Forty short uprights a year are needed for the corners of a field robot's body frame. Each stands between two 40 mm corner blocks whose facing sides are 264 mm apart, and an M8 screw comes out of each block on the upright's axis. Two covers meet at the corner and lie against two neighbouring faces of the upright, with M6 screws on each face's middle line at 122 mm above and below mid-height and, at the body's rear, at mid-height too; the upright may have to carry the whole 1,000 N deck load, in damp and dusty air.

Strength hardly matters here: 1,000 N on about 780 mm² of metal is 1.3 MPa. What counts is that two neighbouring faces take M6 screws, and not always at the same heights.

A length of 40 x 40 slotted profile in 6063-T6 answers that. Every face has an 8 mm slot on its middle line, so a slot nut can stand at 122 mm, at mid-height or anywhere between. One part then serves all four corners, either way up. Its faces also lie flush with the blocks, which gives the covers' seals an even seat.

I saw it to 264 mm and tap the core M8, 26 mm deep, at both ends. Nothing else is cut. A plain square bar would need four or five cross holes drilled and tapped in each piece, and a tube would have no core to tap.

CAD program (FreeCAD, mm):

```python
"""Corner post."""

import FreeCAD as App
import Part
from FreeCAD import Vector

BODY_H = 354
SKIN = 2  # panel thickness
PROFILE, PROFILE_R, PROFILE_CORE = 40, 4, 6.8  # slotted profile 40 x 40, slot 8, core for M8
SLOT_W, SLOT_LIP, SLOT_DEEP, SLOT_ROOM = 8.2, 4.5, 12.2, 20
END_THREAD = 26  # M8 in the ends of the profiles
SEAL_GAP = 3
CLAD = SKIN + SEAL_GAP
TOP_Z, LOW_Z = -CLAD - PROFILE / 2, CLAD + PROFILE / 2 - BODY_H
POST_L = TOP_Z - LOW_Z - PROFILE
Z = Vector(0, 0, 1)
BOTH = (-1, 1)


def profile_bar(length, ends=BOTH):
    """A length of profile along z, with M8 in its ends."""
    face, floor = PROFILE / 2, PROFILE / 2 - SLOT_DEEP
    low = -length / 2
    bar = Part.makeBox(PROFILE, PROFILE, length, Vector(-face, -face, low))
    corners = [e for e in bar.Edges if abs(e.CenterOfMass.z) < 0.001 and abs(e.Length - length) < 0.001]
    bar = bar.makeFillet(PROFILE_R, corners)

    half = [(face + 1, SLOT_W / 2), (face - SLOT_LIP, SLOT_W / 2), (face - SLOT_LIP, SLOT_ROOM / 2), (12.5, SLOT_ROOM / 2), (floor, 5.3)]
    outline = half + [(x, -y) for x, y in reversed(half)]
    points = [Vector(x, y, low) for x, y in outline + outline[:1]]
    slot = Part.Face(Part.makePolygon(points)).extrude(Z * length)
    for i in range(4):
        bar = bar.cut(slot.rotated(Vector(0, 0, 0), Z, 90 * i))

    bar = bar.cut(Part.makeCylinder(PROFILE_CORE / 2, length, Vector(0, 0, low)))
    for x in (-15, 15):
        for y in (-15, 15):
            bar = bar.cut(Part.makeCylinder(2.8, length, Vector(x, y, low)))

    for way in ends:
        bar = bar.cut(Part.makeCylinder(8 / 2, END_THREAD, Vector(0, 0, way * length / 2), Vector(0, 0, -way)))
    return bar.removeSplitter()


result = profile_bar(POST_L)
Part.show(result)
```
